Each thigh of a running robot hangs from its hip in a fork, and this is the rear, undriven arm. From the hip's fore-and-aft axis as datum, a 37 mm bearing, 7 mm wide, sits on the hip's journal from 62 to 69 mm behind the centre; the hip's drum ends at 60 mm. The thigh has a flat 61 mm behind the centre, from 112 to 160 mm below the axis, with M6 threads 26 mm either side at 124 and 148 mm down. A 7 mm cable leaves the journal's hollow, must be held, and turns forward into the thigh. A plastic cap is screwed on behind, with M3 holes at 98 mm down, 27 mm either side, and at 152 mm down in the middle. Landing puts up to 3 kN vertically on the bearing. Make 200 a year.

The bearing is already on its journal when this plate goes on, so its 37 mm bore is a sliding fit, 0.02 mm over size and straight through. The bearing centres the plate, then four M6 screws lock it; no dowels are needed.

It is milled from 8 mm of 7075, which spans the bearing's width and leaves 1 mm to the drum. The screw heads sink 3 mm and bear on the remaining 5 mm.

A window 38 mm wide and 112 mm high lets the cable turn forward into the thigh, and its edge takes the cable's tie. Beside it two legs at least 11 mm wide remain. The 11.5 mm bridge between bore and window works hardest: as a beam over 38 mm it sees 3,000 × 38 / 8 / (8 × 11.5² / 6) = 81 MPa, which 7075 stands easily. The plate is 60 mm wide round the bearing and 70 mm at the foot, where the screws sit outside the window. Three M3 threads go right through for the cap.

The part in build123d (millimetres):

```python
"""Thigh back plate."""

import math
from dataclasses import dataclass, replace
from build123d import *

Y = Vector(0, 1, 0)
PITCH = {2.5: 0.45, 3: 0.5, 4: 0.7, 5: 0.8, 6: 1, 8: 1.25}  # ISO 261 coarse threads
CLEARANCE = {2.5: 2.7, 2.9: 3.4, 3: 3.4, 4: 4.5, 5: 5.5, 6: 6.6, 8: 9}  # ISO 273
COUNTERBORE = {2.9: 6.5, 3: 6.5, 4: 7.8, 5: 9.5, 6: 11}
CAP, BUTTON, SUNK, TAPPING = "ISO4762", "ISO7380", "ISO10642", "TAPPING"  # caps 12.9, the others 10.9; every metric thread is set with medium thread locker


@dataclass(frozen=True)
class Screws:
    """Like screws: where their heads bear, the way they point, and the thickness they pass before the thread."""
    kind: str
    d: float
    length: float
    grip: float
    way: Vector
    points: list

    @property
    def name(self):
        words = {CAP: "Cap screw M", BUTTON: "Button screw M", SUNK: "Countersunk screw M", TAPPING: "Tapping screw "}
        return f"{words[self.kind]}{self.d:g}x{self.length:g}"

    def moved(self, place):
        return replace(self, way=heading(place, self.way), points=[spot(place, p) for p in self.points])


def spot(place, point):
    return (place * Pos(Vector(point))).position


def heading(place, way):
    return spot(place, way) - place.position


def grid(xs, ys, zs):
    return [Vector(x, y, z) for x in xs for y in ys for z in zs]


def both(*sizes):
    return [s * size for size in sizes for s in (-1, 1)]


FLOAT = 0.02
BEARINGS = {6707: (35, 44, 5), 6803: (17, 26, 5), 6805: (25, 37, 7), "GE12": (12, 22, 7)}  # ISO 15, ISO 12240-1
FORK_Y = 61
BACK_PLATE = 8
FORK_HEAD = 60
FORK_WIDTH = 70
FORK_END = -160
FORK_BEARING = 6805
FORK_SCREWS = Screws(CAP, 6, 16, 5, -Y, grid(both(26), [FORK_Y + 5], [-124, -148]))
BARREL_TOP = -112
HIP_CAP_SCREWS = Screws(BUTTON, 3, 10, 3, Y, grid(both(27), [-FORK_Y - BACK_PLATE - 3], [-98]) + grid([0], [-FORK_Y - BACK_PLATE - 3], [-152]))
FOOTED = (Align.CENTER, Align.CENTER, Align.MIN)
CUT = Mode.SUBTRACT


def at_y(y):
    """Sketch plane with X across and Z up; it extrudes backward."""
    return Plane.XZ.offset(-y)


def outline(plane, corners):
    """A polygon; a third number rounds that corner."""
    with BuildSketch(plane) as sketch:
        Polygon(*[c[:2] for c in corners], align=None)
        for u, v, radius in (c for c in corners if len(c) > 2):
            fillet(sketch.vertices().sort_by_distance((u, v, 0))[0], radius)
    return sketch.sketch


def symmetric(corners):
    return [*corners, *((-c[0], *c[1:]) for c in reversed(corners))]


def rods(points, way, d, length, mode=Mode.ADD):
    with Locations(*[Plane(p, z_dir=way) for p in points]):
        Cylinder(d / 2, length, align=FOOTED, mode=mode)


def holes(points, way, d, depth):
    rods(points, way, d, depth, CUT)


def clearance_holes(screws, sunk=0):
    """Holes that screws pass, with counterbores that reach so far back from the heads' seats."""
    holes([p - screws.way * 0.5 for p in screws.points], screws.way, CLEARANCE[screws.d], screws.grip + 1)
    if sunk:
        holes(screws.points, -screws.way, COUNTERBORE[screws.d], sunk)
    if screws.kind == SUNK:
        with Locations(*[Plane(p, z_dir=screws.way) for p in screws.points]):
            Cone(1.12 * screws.d, 0, 1.12 * screws.d, align=FOOTED, mode=CUT)


def tapped_holes(screws, through=0):
    """Threads for screws: through a wall of that thickness, or blind with the tap drill running on."""
    mouths, pitch = [p + screws.way * screws.grip for p in screws.points], PITCH[screws.d]
    depth = through or math.ceil(screws.length - screws.grip + 1.5 * pitch)
    holes(mouths, screws.way, screws.d, depth)
    if not through:
        holes(mouths, screws.way, round(screws.d - pitch + 0.001, 2 if screws.d < 3 else 1), depth + 2 * pitch)


def sliding_seat(number, mouth, way, wall):
    """A plain bore, in which a fork's second bearing finds its place along the axis."""
    holes([mouth], way, BEARINGS[number][1] + FLOAT, wall)


def fork_outline(y):
    with BuildSketch(at_y(y)) as sketch:
        add(outline(Plane.XY, symmetric([(FORK_WIDTH / 2, FORK_END, 8), (FORK_WIDTH / 2, BARREL_TOP + 10, 30), (FORK_HEAD / 2, -70, 30), (FORK_HEAD / 2, 0)])))
        Circle(FORK_HEAD / 2)
    return sketch.sketch


with BuildPart() as plate:
    extrude(fork_outline(-FORK_Y), BACK_PLATE)
    with BuildSketch(at_y(-FORK_Y)):  # the cable's way back into the thigh
        with Locations((0, -86)):
            RectangleRounded(38, 112, 12)
    extrude(amount=BACK_PLATE, mode=CUT)
    sliding_seat(FORK_BEARING, Y * (-FORK_Y - BACK_PLATE), Y, BACK_PLATE)
    clearance_holes(FORK_SCREWS.moved(Rot(Z=180)), BACK_PLATE)
    tapped_holes(HIP_CAP_SCREWS, BACK_PLATE)

result = plate.part
```
